An M8 screw sets the pitch of a floor robot's drying blades by pushing or pulling a sliding block, and this part is the screw's anchor. It sits between two upright 5 mm steel side plates whose inner faces are 70 mm apart and which are 44 mm high at their rear ends, 5 mm behind it, and 49 to 59 mm high beside it. The screw's axis, the datum, runs lengthwise midway between them, at half the height of those ends. The block is 10 mm ahead and moves 2 mm either way; a nut 6.8 mm thick works in that gap. Someone standing on the raised blades puts 4 kN along the screw. The place is wet, and 800 are needed each year.

This is a short beam with its load in the middle: 4 kN over 70 mm gives 70 N m if the ends are taken as free to turn.

I make it 10 mm thick and 34 high. At the 9 mm screw hole 25 mm of height is left, so the stress is 70,000 / (25 × 10² / 6) = 168 MPa. Half the thickness would give four times that, beyond S355. The welded ends lower the real figure.

The plate is laser-cut to 70 × 34 mm, drilled in a jig so that the screw points straight at the block, then welded between the side plates and coated with them. At 34 mm it leaves at least 5 mm of side plate above and below for the weld.

The hole is plain. With the nut loose, the screw turns in the plate and moves the block; tightened, the nut locks it against the head behind, so the setting holds in both directions.

CAD program (FreeCAD, mm):

```python
"""Tail plate, drawn lying flat: z runs along the screw's axis, x from side plate to side plate; the origin is at half the thickness."""

import FreeCAD as App
import Part
from FreeCAD import Vector

PLATE = 5
CLEAR = {3: 3.4, 4: 4.5, 5: 5.5, 6: 6.6, 8: 9}  # ISO 273, medium
HANGER_Y = 40
YOKE = 10
CROSS_HALF = 17

hole = CLEAR[8]

y, z = HANGER_Y - PLATE, CROSS_HALF

plate = Part.makeBox(2 * y, 2 * z, YOKE, Vector(-y, -z, -YOKE / 2))
corners = [e for e in plate.Edges if e.BoundBox.ZLength > YOKE / 2]
plate = plate.makeFillet(2, corners)

result = plate.cut(Part.makeCylinder(hole / 2, 2 * YOKE, Vector(0, 0, -YOKE)))
Part.show(result)
```
